- Six a year, three in each rover: at the front, middle and rear of its belly.
- Job: stiffen the thin floor, give the end walls something to screw to, and keep the battery from sliding.
- Datum: upper face of the floor, at the centreline.
- Floor: 1 mm sheet trough, 276 mm wide inside, with bent corners of 2 mm radius. Screw holes of 3.4 mm lie 80 mm to either side.
- End walls: M3 screws 110 mm to either side, 6 mm above the floor.
- Battery: 1.9 kg, 130 mm long, between the middle and rear places, whose centres are 142.5 mm apart. It wants about 0.5 mm of play.
- Load: a 5 g bump, about 93 N from the battery.
- Weight matters; air is dry and dusty.

One piece can serve all three places, at the price of two idle threads in the middle one. Square bar of 12 mm puts the wall screws at mid-height and leaves 142.5 - 12 = 130.5 mm for the battery.

I saw it from 6061-T6 to 266 mm. That ends 5 mm short of the trough's sides, well clear of the bends. All threads are M3 and go right through: two upright for the floor, two level for the walls.

The loads are small for this section, so sixteen 8 mm cross holes lighten it. They leave 2 mm above and below, and skip the places of the screws.

CAD program (CadQuery, mm):

```python
"""Belly bar. The origin is its middle, 6 mm above the floor's upper face; z runs up."""

import cadquery as cq

BAR, BELLY_BAR_L = 12, 266
BELLY_FLOOR_X, BELLY_FACE_X = (-80, 80), (-110, 110)

BELLY_BAR_HOLE, BELLY_BAR_HOLE_X = 8, (*range(6, 67, 12), 95, 123)  # they lighten it

bar = (
    cq.Workplane("XY")
    .box(BELLY_BAR_L, BAR, BAR)
    .faces(">Z")
    .workplane(origin=(0, 0, 0))
    .pushPoints([(x, 0) for x in BELLY_FLOOR_X])
    .hole(3)
    .faces(">Y")
    .workplane(origin=(0, 0, 0))
    .pushPoints([(x, 0) for x in BELLY_FACE_X])
    .hole(3)
    .faces(">Y")
    .workplane(origin=(0, 0, 0))
    .pushPoints([(s * x, 0) for s in (-1, 1) for x in BELLY_BAR_HOLE_X])
    .hole(BELLY_BAR_HOLE)
)

result = bar
```
